Each end of a drone's two landing skids needs a foot that grips rock and wet concrete, softens the touch-down and shuts the tube. The skid is a straight carbon tube, 16 mm outside and 14 mm inside, lying level; its axis must stay at least 12 mm above the ground. A 3 g landing puts about 50 N on each foot. It must stay on in flight yet be replaceable in the field by hand. Mine dust, water and sunlight all reach it. The year's need is 4,000.

Rubber does the gripping, the cushioning and the holding at once. EPDM stands up to water and sunlight.

The cap is 30 mm across, so the tube's axis rides 15 mm up with about 7 mm of rubber under the tube. The bore is 22 mm deep and narrows from 15.9 to 15.5 mm; on a 16 mm tube that squeeze holds the cap without glue, and it can still be pulled off. Its mouth opens to 17.2 mm so that the tube finds its way in. Another 6 mm of rubber covers the tube's end, where it meets obstacles first.

Twelve shallow flutes give the fingers a hold for twisting the cap on. A small groove runs round it near the closed end. The cap is pressed round a core pin in a mould that parts through the axis.

The model, in CadQuery:

```python
"""Skid cap."""

import cadquery as cq

SKID_D = 16
CAP_OUT = [(10.5, -22), (14, -17), (15, -13), (15, -4), (14.2, -3.2), (14.2, -2), (15, -1.2), (15, 3), (12, 6)]


def turned(outer):
    """A round piece from its half section, a list of (radius, z) rise."""
    points = [(0, outer[0][1]), *outer, (0, outer[-1][1])]
    return cq.Workplane("XZ").polyline(points).close().revolve(360, (0, 0, 0), (0, 1, 0))


def cap_room():
    return turned([(SKID_D / 2 + 0.6, CAP_OUT[0][1]), (SKID_D / 2 - 0.05, -20), (SKID_D / 2 - 0.25, 0)])


flute = cq.Solid.makeCone(3.2 / 2, 2.8 / 2, CAP_OUT[3][1] - 1.5 - CAP_OUT[0][1])
cap_flutes = (
    cq.Workplane("XY", origin=(0, 0, CAP_OUT[0][1]))
    .polarArray(15.6, 0, 360, 12)
    .eachpoint(lambda loc: flute.moved(loc), useLocalCoordinates=True)
)

cap = turned(CAP_OUT).cut(cap_flutes).cut(cap_room())

result = cap
```
